Two 3 mm plates form the hub of a drone, with 54 mm between their inner faces. Screwed spacers and arm clamps carry the flight loads. In each gap between two arms we want a wall that backs them up if a knock pushes one plate sideways over the other.

- Each plate has two slots for the wall, 2.3 x 16.5 mm, with centres 44 mm apart.
- The arm clamps on either side leave 85 mm for the wall's length.
- The wall must not hold the plates apart when they are screwed down on the spacers.
- It is dropped into the lower plate first. The upper plate then comes down over six walls together.
- The hub is splashed with rain.
- 1,200 a year.

Since the spacers must set the distance between the plates, the wall is 53.6 mm high between its shoulders, 0.4 mm less than the gap. Two tabs, 16 mm wide, enter each plate and stop 0.4 mm short of flush on average, for an overall height of 59.2 mm. Their corners have 1 mm chamfers, because the upper plate has to find twelve tabs at once.

It is cut flat from 2 mm 7075-T6 and anodised, with no bends or threads. The length is 84 mm, which just clears the clamps. No steady load runs through the wall, so a 66 x 36 mm window with 10 mm corners takes out the middle and leaves a frame about 9 mm wide all round.

The part in CadQuery (millimetres):

```python
"""Side wall."""

import cadquery as cq

PLATE_T, PLATE_Z = 3, 27
WALL_T = 2
WALL_LENGTH = 84
WALL_PLAY = 0.4
TAB = 16
TAB_PITCH = 44
TAB_LEAD = 1
WALL_WINDOW = (66, 36)

tabs = (
    cq.Workplane("XY")
    .rarray(TAB_PITCH, 1, 2, 1)
    .rect(TAB, 2 * (PLATE_Z + PLATE_T - WALL_PLAY))
    .extrude(WALL_T)
    .edges("|Z")
    .chamfer(TAB_LEAD)
)

window = (
    cq.Workplane("XY")
    .rect(*WALL_WINDOW)
    .extrude(WALL_T)
    .edges("|Z")
    .fillet(10)
)

wall = (
    cq.Workplane("XY")
    .rect(WALL_LENGTH, 2 * PLATE_Z - WALL_PLAY)
    .extrude(WALL_T)
    .edges("|Z")
    .fillet(2)
    .union(tabs)
    .cut(window)
)

result = wall
```
